Between the painted top plate of a welding carriage's frame and the machined sole of its cast gear case there is a 2 mm gap to be filled, so that the case stands at its proper height. From the centre of the foot, four M8 screws pass at x = ±51, y = ±23.5 and two 6 mm dowels at x = ±51, y = 0; the case's foot covers at most 130 × 75 mm and the frame's plate 136 × 81 mm. On the case's front face, at y = -37.5, sit a 0.5 mm gasket and then the cast cover, 73 mm wide, whose unmachined underside is level with the sole. The piece is squeezed by the screws, sees damp and dust, and is needed ten times a year.

The piece only has to be flat, 2 mm thick and present under the whole foot. Mild steel sheet does that, and the screws' clamping does not crush it as it would a soft packing.

The outline is 133 × 78 mm with 15.5 mm corners. It shows 1.5 mm beyond the foot and stays 1.5 mm inside the frame's plate, so small errors of position leave no unsupported edge. At the front, though, this margin reaches 1 mm under the cover with no gap above it, and a cover cast slightly low would rest on the plate and hold the sole off it. Before the plate is made, its front edge must be cut back by 1.5 mm, level with the foot at y = -37.5, which leaves an outline of 133 × 76.5 mm.

The dowels locate the case in the frame, and this plate must not interfere. Its dowel holes are therefore 6.6 mm and its screw holes 9 mm, all clear. With no fitted hole, laser cutting finishes the shape in one step. Zinc plating protects the edges, which stay exposed round the joint.

The model, in CadQuery:

```python
"""Packing plate, with its underside at z = 0. The foot's centre is at x = 0, y = 9.5, and the case's cover is toward -y."""

import cadquery as cq

CLEAR = {3: 3.4, 4: 4.5, 5: 5.5, 6: 6.6, 8: 9.0, 10: 11.0}  # ISO 273 medium
PACKING_T, PACKING_MARGIN = 2, 1.5
FOOT_X = 51
FOOT_FRONT = -14
FOOT_BACK = 33
FOOT_R = 14
FOOT_SCREWS = [(side * FOOT_X, y) for side in (1, -1) for y in (FOOT_FRONT, FOOT_BACK)]
DOWEL_D = 6
FOOT_DOWELS = [(side * FOOT_X, (FOOT_FRONT + FOOT_BACK) / 2) for side in (1, -1)]


def foot_plate(margin, thickness):
    reach = FOOT_R + margin
    return (
        cq.Workplane("XY")
        .center(0, (FOOT_FRONT + FOOT_BACK) / 2)
        .rect(2 * (FOOT_X + reach), FOOT_BACK - FOOT_FRONT + 2 * reach)
        .extrude(thickness)
        .edges("|Z")
        .fillet(reach)
    )


screw_holes = cq.Workplane("XY").pushPoints(FOOT_SCREWS).circle(CLEAR[8] / 2).extrude(PACKING_T)
dowel_holes = cq.Workplane("XY").pushPoints(FOOT_DOWELS).circle(CLEAR[DOWEL_D] / 2).extrude(PACKING_T)

result = foot_plate(PACKING_MARGIN, PACKING_T).cut(screw_holes).cut(dowel_holes)
```
